- Holds a black glass mirror on a compass sight and tilts it from 20° below level to upright.
- Datum: hinge axis; x across, y towards the free end, z up, with the frame level.
- Mirror: 28 × 24 × 2 mm, corners of 2 mm radius, centred at y = 16, facing up.
- Hinge shaft: a half-round with its flat on the axis, 31.3 mm long, with M2 threads at x = ±12.5, y = 0.8.
- A fixed bar lies under the hinge: top at z = -3.5, front face at y = 0, back edge at y = 9.6. It may serve as a stop both ways.
- Finger loads only. Stray reflections would dazzle the user.
- Salt spray, full sun, non-magnetic. 300 a year.

This is a flat tray, so it is laser cut from brass C260 sheet 3.04 mm thick, and the pocket is milled. Black paint keeps the metal from glaring beside the mirror.

The pocket is 2 mm deep, so the glass lies about flush and 1.04 mm of floor remains behind it. It is 0.5 mm longer and wider than the glass, for cement. Borders of 1.25 mm make the frame 31 mm wide, which fits the shaft's flat. Two countersunk M2 holes sit between the pocket and the hinge edge, with their heads below the face.

The bar gives both stops. Folded back, the frame's underside meets the bar's back edge at atan(3.5 / 9.6) = 20° below level. For the upright stop a tail 5 mm wide reaches 6.5 mm past the axis. When the frame stands up, the tail points down, overlaps the bar's front face by 3 mm and rests against it.

CAD program (CadQuery, mm):

```python
"""Reflector frame. The glass is cemented on the floor of its pocket. It folds back onto the fixed bar to clear the line of sight, and its tail stops it upright."""

import cadquery as cq

M2 = 2
M3 = 3
M4 = 4
CLEAR = {M2: 2.2, M3: 3.4, M4: 4.5}
SINK = {M2: 4.6, M3: 6.7}  # takes an ISO 2009 head just under the face
BEDDING = 0.5  # on the width: room for cement round the glass
PLATE = 3.04
DARK_GLASS_T = 2
MIRROR_W = 31
MIRROR_Y = (-2, 29.5)
MIRROR_GLASS = (28, 24)
MIRROR_GLASS_Y = 16
MIRROR_ROUND = 2
MIRROR_TAIL = (5, 6.5)
MIRROR_HOLES = [(x, 0.8) for x in (-12.5, 12.5)]


def mirror_outline(play=0):
    return (
        cq.Sketch()
        .rect(MIRROR_GLASS[0] + play, MIRROR_GLASS[1] + play)
        .vertices()
        .fillet(MIRROR_ROUND + play / 2)
    )


pocket = (
    cq.Workplane("XY", origin=(0, MIRROR_GLASS_Y, PLATE - DARK_GLASS_T))
    .placeSketch(mirror_outline(BEDDING))
    .extrude(DARK_GLASS_T)
)
tail = (
    cq.Workplane("XY")
    .moveTo(MIRROR_W / 2, 0)
    .rect(-MIRROR_TAIL[0], -MIRROR_TAIL[1], centered=False)
    .extrude(PLATE)
)
part = (
    cq.Workplane("XY")
    .center(0, sum(MIRROR_Y) / 2)
    .rect(MIRROR_W, MIRROR_Y[1] - MIRROR_Y[0])
    .extrude(PLATE)
    .edges("|Z")
    .fillet(1)
    .union(tail)
    .cut(pocket)
    .faces(">Z")
    .workplane(origin=(0, 0, PLATE))
    .pushPoints(MIRROR_HOLES)
    .cskHole(CLEAR[M2], SINK[M2], 90)
)

result = part
```
